The bone between knuckle and fingertip in a prosthetic finger; 900 a year. Datum: knuckle axis; x to the second axis at 28.4; z out of the back; mm.

- Forks at both ends: 8.65 to 8.7 inside, cheeks of radius 6. Each joint turns on a sleeve 4.5 x 8.3, pressed into this link.
- Open stops: the base's roof ends 2.4 ahead of the knuckle axis and 4.2 above it, at 8° of bend; the tip's roof ends 1.5 behind its axis, 4.2 above, at 44°. Travel 80° and 62°.
- Round each sleeve sits a spring 6.6 across and 4.5 long; its 7 mm leg pushes up on this link.
- A 0.9 cord passes on the palm side from (-6.9, -6.1) in the base to a pin at (13, 1.8) in the tip's frame. Open, it needs 5 mm of arm at both axes. Eyelets 2 x 4, rims 3.4.
- A soft palm pad is moulded on later.
- Knock: 1.7 N m at the knuckle.

Both ends are tongues 8.3 mm wide with a radius of 4 mm, split by a 5 mm slot. The coil drops into the slot, and the sleeve pressed through both halves keeps it there. The slot's ceiling, 3.8 mm over the axis, takes the spring's leg.

A ridge on the back ends in two flat noses, 4.6 mm wide, that meet the forks' roofs. The knock puts 1,700 / 5 = 340 N on about 7 mm², near 50 MPa, which glass-filled nylon bears in compression.

The eyelets sit 8.5 mm in from each axis and 4.6 mm below it. With the finger open this gives the cord arms of 5.9 mm at the knuckle and 5.3 mm at the tip.

Two pockets beside a 3.6 mm web key the pad. All pockets open toward the palm, so the mould needs no slides for them; their walls have 0.6° of draft, the link's outer sides 1°. Sleeve seats are reamed and eyelet holes drilled in a jig.

The model, in CadQuery:

```python
"""Middle link short."""

import math
import cadquery as cq

length = 28.4
finger_top = 6.2
link_width, link_bottom, link_crown, shoulder = 12.8, -6.8, 5, 6.2
knuckle_rest, tip_rest = 8, 44  # open: the link against the base, the tip's chord against the link
draft = 1
pocket_radius = 0.5
lead_in = 0.4
fork_ceiling = 4.2
tongue_width, tongue_radius = 8.3, 4
spring_slot, slot_ceiling, slot_reach = 5, 3.8, 8.5
base_roof_end, tip_roof_start = 2.4, -1.5
nose_width = 4.6  # the ridge's ends are the open stops: each lies flat on 7 mm2, and 30 N against a fingertip presses it with 50 MPa
cord_z = -4.6
eyelet_d = 2
eyelet_glue = 0.1
pad_margin = 9.2
web_width, key_width, key_ceiling = 3.6, 2.6, 3.3  # pockets that key the urethane
sleeve_d = 4.5


def turned(point, angle):
    """A point x, z of a link that is bent toward the palm by angle, as the link before it sees it."""
    c, s = math.cos(math.radians(angle)), math.sin(math.radians(angle))
    return point[0] * c + point[1] * s, point[1] * c - point[0] * s


def lean(height):
    return abs(height) * math.tan(math.radians(draft))


def finger_bar(width, bottom, back, radius, reach):
    """Flat drafted sides, an oval back and rounded lower edges."""
    half, side = width / 2, finger_top - back
    shoulder_y = half - lean(side)
    bend_y, bend_z = half - lean(side + 0.6 * back), side + 0.6 * back
    return (
        cq.Workplane("YZ")
        .moveTo(lean(bottom) - half, bottom)
        .lineTo(half - lean(bottom), bottom)
        .lineTo(half, 0)
        .lineTo(shoulder_y, side)
        .bezier([(bend_y, bend_z), (0.55 * half, finger_top), (0, finger_top)], includeCurrent=True)
        .bezier([(-0.55 * half, finger_top), (-bend_y, bend_z), (-shoulder_y, side)], includeCurrent=True)
        .lineTo(-half, 0)
        .close()
        .extrude(reach)
        .edges("|X and <Z")
        .fillet(radius)
    )


def drafted(x0, x1, width, height):
    """A rectangle in plan, drawn up and down from the parting plane."""
    plane = cq.Plane(origin=((x0 + x1) / 2, 0, 0))
    upper = cq.Workplane(plane).rect(x1 - x0, width).extrude(height, taper=draft)
    lower = (
        cq.Workplane(plane)
        .rect(x1 - x0, width)
        .workplane(offset=-height)
        .rect(x1 - x0 - 2 * lean(height), width - 2 * lean(height))
        .loft()
    )
    return upper.union(lower)


def pocket(x0, x1, width, ceiling, y=0, round_ceiling=True):
    """A drafted pocket that is open toward the palm; the sizes hold at its ceiling."""
    height, taper = ceiling + 11, 0.6
    spread = 2 * height * math.tan(math.radians(taper))
    return (
        cq.Workplane("XY", origin=((x0 + x1) / 2, y, -11))
        .rect(x1 - x0 + spread, width + spread)
        .extrude(height, taper=taper)
        .edges("not <Z" if round_ceiling else "not(<Z or >Z)")
        .fillet(pocket_radius)
    )


bar = finger_bar(link_width, link_bottom, link_crown, 1.2, length + 3)

# ridge
start = turned((base_roof_end, fork_ceiling), -knuckle_rest)[0] + 0.02
end = length + turned((tip_roof_start, fork_ceiling), tip_rest)[0] - 0.02
wide = tongue_width / 2 - 0.3
half_ridge = [
    (start, nose_width / 2),
    (start + 2.6, nose_width / 2 + 0.2),
    (shoulder + 0.4, wide),
    (length - 4.8, wide),
    (length - 2.1, nose_width / 2),
    (end, nose_width / 2),
]
ridge = bar.intersect(
    cq.Workplane("XY", origin=(0, 0, slot_ceiling))
    .polyline([(x, -y) for x, y in half_ridge] + half_ridge[::-1])
    .close()
    .extrude(4)
)

# tongues
tongues = (
    drafted(-6, length + 6, tongue_width, 5)
    .intersect(
        cq.Workplane("XZ")
        .center(length / 2, 0)
        .slot2D(length + 2 * tongue_radius, 2 * tongue_radius)
        .extrude(6, both=True)
    )
    .edges()
    .filter(lambda e: abs(e.Center().y) > spring_slot / 2 and abs(e.Center().z) > 1)
    .chamfer(lead_in)  # leads into the forks
    .cut(
        cq.Workplane("XY", origin=(length / 2, 0, slot_ceiling - 0.5))
        .box(length + 12, spring_slot, 2, centered=(True, True, False))
    )
)

link = bar.intersect(drafted(shoulder, length - shoulder, 18, 8)).union(ridge).union(tongues)

for x0, x1 in ((-6, slot_reach), (length - slot_reach, length + 6)):
    link = link.cut(pocket(x0, x1, spring_slot, slot_ceiling, round_ceiling=False))

for side in (1, -1):
    link = link.cut(
        pocket(pad_margin + 1, length - pad_margin - 1, key_width, key_ceiling, side * (web_width + key_width) / 2)
    )

pins = cq.Workplane("XZ").pushPoints([(0, 0), (length, 0)]).circle(sleeve_d / 2).extrude(10, both=True)

# the cord passes on the palm side of both pins, through an eyelet at each end
cord = (
    cq.Workplane("YZ", origin=(slot_reach, 0, cord_z))
    .circle((eyelet_d + eyelet_glue) / 2)
    .extrude(length - 2 * slot_reach)
)

result = link.cut(pins).cut(cord)
```
